Wanted: the tilting holder of a drone's 9 g camera, 500 a year.

All from the tilt axis, y aft, z up. The camera is 19 mm wide and high, from y = -9 to 5, with M2 holes in its sides at y = -5.8. Fixed 3 mm pins on the axis reach inward to x = ±10.5 from side walls at ±15.5.

A toothed sector on a parallel axis at y = 25 drives it: module 1, 25 teeth to the full circle, 20 degree pressure angle, tip radius 13.5 mm, x = 4.5 to 9.5. When the holder is level, a gap between two of its teeth points straight at the tilt axis. Travel is 30 degrees down and 60 up, at a ratio of 1:1. The drive can give 0.2 N m.

A coil spring with a 6.6 mm bore lies around the axis from x = -15.2 to -11.6. Its leg ends at (-11.9, 7.5, -3.55), presses toward -z and must turn the holder with about 10 N mm when level.

The holder is small, light and half gear, half bracket. Sintering in nylon powder makes both at once; the two pivot bores are then drilled in one pass, so that they line up.

Two 1.6 mm side walls clasp the camera with 0.1 mm of play a side and take an M2 screw each. Behind it, a solid back joins them and carries the teeth. A ratio of 1:1 at 25 mm spacing means 25 teeth to the circle. Nine are just enough: the outermost flanks lie 61 degrees to each side of level, against 60 up and 30 down. At 0.2 N m a tooth carries 200 / 12.5 = 16 N, about 11 MPa in a 5 mm wide tooth.

The body stays within 11.15 mm of the axis, 0.35 mm clear of the driving sector's tips at every tilt. Trunnions of 5.6 mm fit through the spring and end 0.3 mm from the side walls; their 3.1 mm bores turn on the pins. A short peg takes the spring's leg.

The part in build123d (millimetres):

```python
"""Camera cradle."""

import math
from build123d import *

M2_CLEAR = 2.4
MODULE, TEETH, BACKLASH, GEAR_X = 1, 25, 0.2, (4.5, 9.5)
CHEEK_IN = 15.5
CAMERA_W, CAMERA_FRONT, CAMERA_BACK, CAMERA_SCREW_Y = 19, -9, 5, -5.8  # 19 mm micro camera, M2 side holes
CRADLE_WALL, TRUNNION_D = 1.6, 5.6
PIVOT_D = 3
PIVOT_PLAY = 0.1
COIL_WIRE = 0.5
COIL_D = 7.1
COIL_TURNS = 5.5
COIL_PITCH = 0.55
COIL_X = -14.9
COIL_LEGS = (13.5, 7.5)
COIL_TIPS = [(COIL_X, COIL_LEGS[0], COIL_D / 2), (COIL_X + COIL_TURNS * COIL_PITCH, COIL_LEGS[1], -COIL_D / 2)]
UP = (Align.CENTER, Align.CENTER, Align.MIN)


def polar(r, degrees):
    return r * math.cos(math.radians(degrees)), r * math.sin(math.radians(degrees))


def outline(corners):
    """A face through corners (x, y) or (x, y, radius)."""
    runs = []
    for k, corner in enumerate(corners):
        before, here, after = (Vector(*corners[i % len(corners)][:2]) for i in (k - 1, k, k + 1))
        if len(corner) == 2:
            runs.append([here])
            continue
        a, b = (before - here).normalized(), (after - here).normalized()
        half = math.acos(a.dot(b)) / 2
        reach = corner[2] / math.tan(half)
        runs.append([here + a * reach, here + (a + b).normalized() * corner[2] * (1 / math.sin(half) - 1), here + b * reach])
    edges = []
    for run, following in zip(runs, runs[1:] + runs[:1]):
        if len(run) == 3:
            edges.append(Edge.make_three_point_arc(*run))
        if (following[0] - run[-1]).length > 1e-6:
            edges.append(Edge.make_line(run[-1], following[0]))
    face = Face(Wire(edges))
    return face if face.normal_at().Z > 0 else -face


def both_flanks(half):
    """Corners at +y, and their mirror images."""
    return half + [(x, -y, *rest) for x, y, *rest in reversed(half)]


def sector(count, toward):
    """Involute teeth, centred on a direction, on a fan from the axis."""
    pitch_r, pressure = MODULE * TEETH / 2, math.radians(20)
    base_r, root_r, tip_r = pitch_r * math.cos(pressure), pitch_r - 1.25 * MODULE, pitch_r + MODULE

    def half_tooth(r):
        roll = math.acos(min(base_r / r, 1))
        return math.degrees((math.pi * MODULE - BACKLASH) / 4 / pitch_r + math.tan(pressure) - pressure - math.tan(roll) + roll)

    edges, last = [], Vector(0, 0)
    for k in range(count):
        mid = toward + (k - (count - 1) / 2) * 360 / TEETH
        rise, fall = ([Vector(*polar(r, mid + s * half_tooth(r))) for r in (root_r, base_r, pitch_r, tip_r)] for s in (-1, 1))
        edges += [Edge.make_line(last, rise[0]), Edge.make_line(*rise[:2]), Edge.make_three_point_arc(*rise[1:]), Edge.make_line(rise[3], fall[3]),
                  Edge.make_three_point_arc(*fall[:0:-1]), Edge.make_line(fall[1], fall[0])]
        last = fall[0]
    return Face(Wire(edges + [Edge.make_line(last, (0, 0))]))


def spring_lug(x, tip):
    """A pin from the face at x, outside the spring's leg that ends at tip."""
    way = math.copysign(1, tip[0] - x)
    with BuildPart() as lug:
        with Locations(Plane((x, tip[1] - 1.2, tip[2] + math.copysign(1 + COIL_WIRE / 2, tip[2])), z_dir=(way, 0, 0))):
            Cylinder(1, 1.8, align=UP)
    return lug.part


inner, root_r = CAMERA_W / 2 + 0.1, MODULE * (TEETH / 2 - 1.25)
outer = inner + CRADLE_WALL
with BuildPart() as cradle:
    with BuildSketch(Plane.YZ):
        add(outline(both_flanks([(CAMERA_FRONT, 4, 2), (CAMERA_BACK, 9.9), (12, 9.9)])))
        Circle(root_r - 0.1, mode=Mode.INTERSECT)
    extrude(amount=outer, both=True)
    extrude(Plane.YZ.offset(GEAR_X[0]) * sector(9, 0), amount=GEAR_X[1] - GEAR_X[0], dir=(1, 0, 0))
    Cylinder(TRUNNION_D / 2, 2 * CHEEK_IN - 0.6, rotation=(0, 90, 0))
    add(spring_lug(-outer, COIL_TIPS[1]))
    with Locations((0, CAMERA_BACK, 0)):
        Box(2 * inner, 30, 30, align=(Align.CENTER, Align.MAX, Align.CENTER), mode=Mode.SUBTRACT)
    Cylinder((PIVOT_D + PIVOT_PLAY) / 2, 2 * CHEEK_IN, rotation=(0, 90, 0), mode=Mode.SUBTRACT)
    with Locations((0, CAMERA_SCREW_Y, 0)):
        Cylinder(M2_CLEAR / 2, 2 * outer, rotation=(0, 90, 0), mode=Mode.SUBTRACT)

result = cradle.part
```
